This is the right wall of the sheet housing round a press's drive and electronics. Measure x from the centre plane, y rearward from the ram's axis, heights from the frame's top.

- Frame: flat out to x 134; M5 threads at x 121, y 0, 125 and 250.
- Back sheet: front face at y 283.5; edge x 134 up to height 49, 149 above; M3 screws at x 136, heights 85, 230 and 375.
- Roof: top at 414, edge at x 127, welded on from y 61.
- Roof lid: lies on 414; M3 screws at x 136, y −17 and 61.
- Front shell, with a 2.5 kg computer: starts at y −30; hangs on a strip welded inside the front edge.
- USB socket: nose 15 × 8 at y 56, height 25; M3 screws 14.5 either side.

Lid and back need threads here. Hands touch its edges. Fifty a year.

One blank of 1.5 mm DC01 makes the whole wall: cut by laser, then folded five times. A change costs a new file, which suits 50 a year.

The wall follows the back sheet's outline. It rises from the frame at x 134, steps out by 15 mm at height 49 and goes on to 414. Lips 22 mm wide turn inward at the foot, roof and back. The foot lip takes the M5 screws, the other two the roof, its lid and the back sheet. The rear lip ends 8 mm short of the step and the roof, so that its bend doesn't run into theirs.

Sheet this thin holds only three turns of an M3 thread, so roof and rear lips have 4.2 mm holes for pressed-in nuts. The USB opening is 16 × 9 mm, 0.5 mm clear all round. Edges are broken by 0.3 mm for the hands, and the wall is powder coated.

CAD program (CadQuery, mm):

```python
"""Right head side. Its origin lies on the frame's top in the centre plane, 65 mm behind the ram's axis, so y here is 65 less than in the brief."""

import cadquery as cq

CLEAR = {3: 3.4, 4: 4.5, 5: 5.5, 6: 6.6, 8: 9, 10: 11, 12: 13.5}
CLINCH = {3: (4.2, 6.3, 1.5), 4: (5.4, 7.9, 2), 6: (8.7, 11, 4)}  # self-clinching nuts: hole, across, high
CLINCH_HOLE = {m: sizes[0] for m, sizes in CLINCH.items()}
SHEET, CUT_R, BEND_RELIEF = 1.5, 1, 2  # usual thickness; corners of cut-outs; slits beside a bent tab
BRUSHED = 0.3  # laser-cut edges that a hand meets are broken by this much
HEAD_W = 298
HEAD_H = 414
HEAD_BACK_Y = 220
SEAM_Y = -94
SKIRT_W = 268
SKIRT_H = 49
HEAD_LIP = 22
BACK_LIP_SHORT = 8
HEAD_FOOT_X, HEAD_FOOT_Y = 121, (-65, 60, 185)
BACK_SCREW_IN, BACK_SCREW_H = 13, (85, 230, 375)
ROOF_SCREW_Y = (-82, -4)
USB_Y, USB_H, USB_HOLES, USB_CUT = -9, 25, 29, (16, 9)


def relief_depth(t):
    """A relief runs just past the bend."""
    return 2 * t + 1


def outline(plane, points):
    """A closed outline of (point, radius) pairs; a radius rounds that square corner."""
    places = [p for p, _ in points]
    sketch = plane.moveTo(places[0].x, places[0].y)
    for before, (p, r), after in zip(places, points[1:], places[2:] + places[:1]):
        if r:
            start = p + (before - p).normalized() * r
            end = p + (after - p).normalized() * r
            sketch = sketch.lineTo(start.x, start.y).tangentArcPoint((end.x, end.y), relative=False)
        else:
            sketch = sketch.lineTo(p.x, p.y)
    return sketch.close()


def folded(plane, path, t=SHEET):
    """The section of a bent sheet that lies left of the path. Inside radius t."""
    path = [cq.Vector(*p) for p in path]
    ways = [(b - a).normalized() for a, b in zip(path, path[1:])]
    near, far = [], []
    for p, before, after in zip(path, [ways[0], *ways], [*ways, ways[-1]]):
        step = cq.Vector(-before.y - after.y, before.x + after.x) * (t / (1 + before.dot(after)))
        turn = before.cross(after).z
        radii = (0, 0) if abs(turn) < 1e-6 else (2 * t, t) if turn > 0 else (t, 2 * t)
        near.append((p, radii[0]))
        far.append((p + step, radii[1]))
    return outline(plane, near + far[::-1])


def head_wall():
    """A side's outer face, from the frame up to the roof: the skirt, the step and the wall."""
    return [(SKIRT_W / 2, 0), (SKIRT_W / 2, SKIRT_H), (HEAD_W / 2, SKIRT_H), (HEAD_W / 2, HEAD_H)]


def is_cut_edge(edge):
    """The square edges along both faces of the sheet, not those across it or the bend lines."""
    center = edge.Center()
    across = abs(edge.Length() - SHEET) < 0.01
    bend_line = edge.Length() > 300 and center.x > HEAD_W / 2 - HEAD_LIP + 1 and center.y > SEAM_Y + 1
    return not across and not bend_line


def head_side(edge):
    half, end = HEAD_W / 2, HEAD_BACK_Y - SHEET
    lip = (SKIRT_H + BACK_LIP_SHORT, HEAD_H - BACK_LIP_SHORT)
    back = cq.Workplane("XZ", origin=(0, end, 0))

    wall = folded(
        back, [(SKIRT_W / 2 - HEAD_LIP, 0), *head_wall(), (half - HEAD_LIP, HEAD_H)]
    ).extrude(end - SEAM_Y)
    relief = (
        cq.Workplane("XY")
        .box(SHEET, relief_depth(SHEET), lip[1] - lip[0] + 2 * BEND_RELIEF, centered=False)
        .translate((half - SHEET, end - relief_depth(SHEET), lip[0] - BEND_RELIEF))
    )
    back_lip = folded(
        cq.Workplane("XY", origin=(0, 0, lip[0])),
        [(half, end - HEAD_LIP), (half, end), (half - HEAD_LIP, end)],
    ).extrude(lip[1] - lip[0])

    part = wall.cut(relief).union(back_lip)
    part = part.edges().filter(is_cut_edge).chamfer(edge)

    foot_holes = (
        cq.Workplane("XY")
        .pushPoints([(HEAD_FOOT_X, y) for y in HEAD_FOOT_Y])
        .circle(CLEAR[5] / 2)
        .extrude(SHEET)
    )
    back_holes = (
        cq.Workplane("XZ", origin=(0, end, 0))
        .pushPoints([(half - BACK_SCREW_IN, h) for h in BACK_SCREW_H])
        .circle(CLINCH_HOLE[3] / 2)
        .extrude(SHEET)
    )
    roof_holes = (
        cq.Workplane("XY", origin=(0, 0, HEAD_H - SHEET))
        .pushPoints([(half - BACK_SCREW_IN, y) for y in ROOF_SCREW_Y])
        .circle(CLINCH_HOLE[3] / 2)
        .extrude(SHEET)
    )
    return part.cut(foot_holes).cut(back_holes).cut(roof_holes)


edge = BRUSHED

side = head_side(edge)
usb_plane = cq.Workplane("YZ", origin=(SKIRT_W / 2 - SHEET, USB_Y, USB_H))
usb_cut = usb_plane.rect(*USB_CUT).extrude(SHEET).edges("|X").fillet(CUT_R)
usb_ears = (
    cq.Workplane("YZ", origin=(SKIRT_W / 2 - SHEET, USB_Y, USB_H))
    .pushPoints([(USB_HOLES / 2, 0), (-USB_HOLES / 2, 0)])
    .circle(CLEAR[3] / 2)
    .extrude(SHEET)
)

result = side.cut(usb_cut).cut(usb_ears)
```
